At the outer end of the sampler's hollow arm, three things need support: the drive screw's tail and two guide rails. This part closes the arm and holds them.

Use the screw's axis and the part's inner face as datum, x right, z up. The screw's tail is 3.92 across, enters 5 mm and turns at 8 revolutions a second, with no lubrication. The upper rail is 3.98 across at (0, 9.5), the lower 2.98 at (-4.4, -19.3). Both enter 4.5 and need a little end play. The arm's bore is 16.6 wide and runs from z -22.8 to 13.8; its tip lies 10 mm beyond your inner face. An M3 countersunk screw comes up through the arm's floor at x 0, 4 mm out from the inner face. A rail end may carry 21 N. 800 a year, in acid vapour.

One piece has to be a bearing, a rail support and a lid. Acetal does all three: it runs dry against the steel tail, at only pi x 3.92 x 8 = 99 mm/s. Strong acid attacks it, so its life in the vapour is to be tested.

I mill it, with outline and all three bores in one clamping, so that their positions hold to each other. It is a block, 16.3 x 36.1 and 8 thick, which leaves 0.15 each side in the arm and sits 2 inside the tip.

The tail's bore is 4.0 and 5.5 deep. The rails' bores are 4 and 3, both 5 deep, so each rail has 0.5 free beyond its end. All three have lead-ins, because they must find their shafts together. The lead-in takes 0.4 of the 4.5 that a rail enters, and the chamfer on the rail's end 0.3, so 3.8 bears. At 21 N the upper rail presses with 21 / (3.98 x 3.8) = 1.4 MPa.

The M3 thread comes up from below at mid-thickness, 8.5 deep, and passes the lower rail's bore with 1.4 of wall.

The part in build123d (millimetres):

```python
"""Arm cap."""

from collections import namedtuple
from math import radians, tan
from build123d import *

ARM_MID = -4.5
ARM_IN_W = 16.6
ARM_IN_H = 36.6
ARM_CAP_T = 8
Rail = namedtuple("Rail", "x z d length")
RAILS = TOP_RAIL, LOW_RAIL = Rail(0, 9.5, 4, 170), Rail(-4.4, -19.3, 3, 146)  # the upper and the lower guide rail; d is the diameter of the rail's bore
RAIL_IN = 4.5
RAIL_END_PLAY = 0.5
PITCH = {2.5: 0.45, 3: 0.5, 4: 0.7, 5: 0.8}
RIGHT = (1, 0, 0)
BACK = (0, 1, 0)
FRONT = (0, -1, 0)
UP = (0, 0, 1)
LOW = (Align.CENTER, Align.CENTER, Align.MIN)
CUT = Mode.SUBTRACT
LEAD_IN = 0.4
Hole = namedtuple("Hole", "kind at way d depth through sunk", defaults=[0, False, 0])


def slope(angle):
    return tan(radians(angle))


def facing(at, way, across=None):
    """A place at a point, with its z axis along a direction."""
    return Location(Plane(at, x_dir=across or (BACK if abs(way[0]) > 0.9 else RIGHT), z_dir=way))


def pegs(points, way, d, length, draft=0, mode=Mode.ADD):
    """Round bosses or holes from each point along a direction; a positive draft widens them."""
    with Locations(*[facing(p, way) for p in points]):
        if draft:
            Cone(d / 2, d / 2 + length * slope(draft), length, align=LOW, mode=mode)
        else:
            Cylinder(d / 2, length, align=LOW, mode=mode)


def pad(plane, width, height, corner, length, draft=0, mode=Mode.ADD):
    """A rounded rectangle, extruded from a plane; a positive draft narrows it."""
    with BuildSketch() as outline:
        RectangleRounded(width, height, corner) if corner else Rectangle(width, height)
    prism = extrude(outline.sketch, abs(length), taper=draft, mode=Mode.PRIVATE)
    add(plane.location * Rot(0 if length > 0 else 180, 0, 0) * prism, mode=mode)


def pilot(hole):
    """The drill that goes first, and how deep its full diameter goes."""
    if hole.kind == "tap":
        return round(hole.d - PITCH[hole.d], 2), hole.depth + (3 + hole.through) * PITCH[hole.d]
    if hole.kind == "ream":
        return round(hole.d - (0.2 if hole.d <= 13 else 0.5), 1), hole.depth + 1.5
    return hole.d, hole.depth + 0.3 * hole.through


def drill(holes):
    """Cuts a table of holes. Fits get a lead-in, and blind drilled holes end in the drill's point."""
    for hole in holes:
        if hole.kind != "lead":
            pegs([hole.at], hole.way, hole.d, hole.depth, mode=CUT)
        if hole.kind in ("ream", "seat", "lead"):
            pegs([hole.at], hole.way, hole.d + 2 * LEAD_IN, LEAD_IN, -45, CUT)
        if hole.sunk:
            pegs([Vector(hole.at) - Vector(hole.way) * 0.2], hole.way, hole.sunk + 0.4, (hole.sunk - hole.d) / 2 + 0.3, -45, CUT)
        if hole.through or hole.kind in ("seat", "pocket", "lead"):
            continue
        d, depth = pilot(hole)
        pegs([hole.at], hole.way, d, depth, mode=CUT)
        with Locations(facing(Vector(hole.at) + Vector(hole.way) * depth, hole.way)):
            Cone(d / 2, 0, d / 2 * slope(31), align=LOW, mode=CUT)


SPIGOT_W, SPIGOT_H = ARM_IN_W - 0.3, ARM_IN_H - 0.5
SPIGOT_LOW = ARM_MID - ARM_IN_H / 2
ARM_CAP_BORES = [((0, 0, 0), 4, 5.5), *[((rail.x, 0, rail.z), rail.d, RAIL_IN + RAIL_END_PLAY) for rail in RAILS]]  # the screw's tail runs dry in the first
ARM_CAP_HOLES = [*[Hole(kind, at, FRONT, d, depth) for kind in ("pocket", "lead") for at, d, depth in ARM_CAP_BORES],
                 Hole("tap", (0, -ARM_CAP_T / 2, SPIGOT_LOW), UP, 3, 8.5)]

with BuildPart() as cap:
    pad(Plane((0, 0, SPIGOT_LOW + SPIGOT_H / 2), x_dir=RIGHT, z_dir=FRONT), SPIGOT_W, SPIGOT_H, 0.6, ARM_CAP_T)
    chamfer(cap.edges().group_by(Axis.Y)[-1], LEAD_IN)
    drill(ARM_CAP_HOLES)

result = cap.part
```
